An aluminium cover closes the motor compartment in a robot's elbow. Design the seal for this flat joint. Coordinates are in mm from the motor's axis, seen on the joint.

- Cover outline: x −138 to 98, y −109 to 114. Corners have 31 mm radii, except 100 mm at (−138, 114).
- The cover's rim is 5 mm wide, with bosses round the screws.
- M5 screws at (−100, −98), (60, −98), (87, 70), (−20, 103) and (−127, −10).
- Keep a circle of 84 mm radius free for the motor.
- Joint to IP67; occasional oil mist and cleaning water.
- The cover comes off for service, so the seal must lift away in one piece.
- Yearly need: 400.

A flat ring of nitrile sheet suits an irregular milled joint and resists oil. It is laser cut, so this outline needs no tool.

The sheet is 1 mm thick and is meant to be squeezed to 0.8 mm. The screws are up to 170 mm apart, so a soft seal is needed to follow the cover between them.

The band is 9 mm wide. That is 4 mm more than the cover's rim, which stays on rubber even if the cover sits slightly off. At each screw the band grows into a 24 mm round land with a 5.5 mm hole, so the rubber surrounds the thread. The outside follows the cover's outline, and the opening stays clear of the motor's circle.

The model, in CadQuery:

```python
"""Motor gasket."""

import cadquery as cq

GASKET = 1
CLEAR = {3: 3.4, 4: 4.5, 5: 5.5, 6: 6.6, 8: 9, 10: 11, 12: 13.5, 16: 17.5, 20: 22}
MOTOR_COVER_XY = [(-100, -98), (60, -98), (87, 70), (-20, 103), (-127, -10)]

t = GASKET


def discs(d, points):
    return cq.Workplane("XY").pushPoints(points).circle(d / 2).extrude(t)


def motor_box_outline(inset=0):
    """The box round motor 3, seen from the cover side."""
    x0, x1, y0, y1 = -143 + inset, 103 - inset, -114 + inset, 119 - inset
    return (
        cq.Workplane("XY")
        .box(x1 - x0, y1 - y0, t, centered=False)
        .translate((x0, y0, 0))
        .edges("|Z and <X and >Y")
        .fillet(105 - inset)
        .edges("|Z and (<Y or >X)")
        .fillet(36 - inset)
    )


opening = motor_box_outline(5 + 9).cut(discs(24, MOTOR_COVER_XY))

result = (
    motor_box_outline(5)
    .cut(opening)
    .cut(discs(CLEAR[5], MOTOR_COVER_XY))
)
```
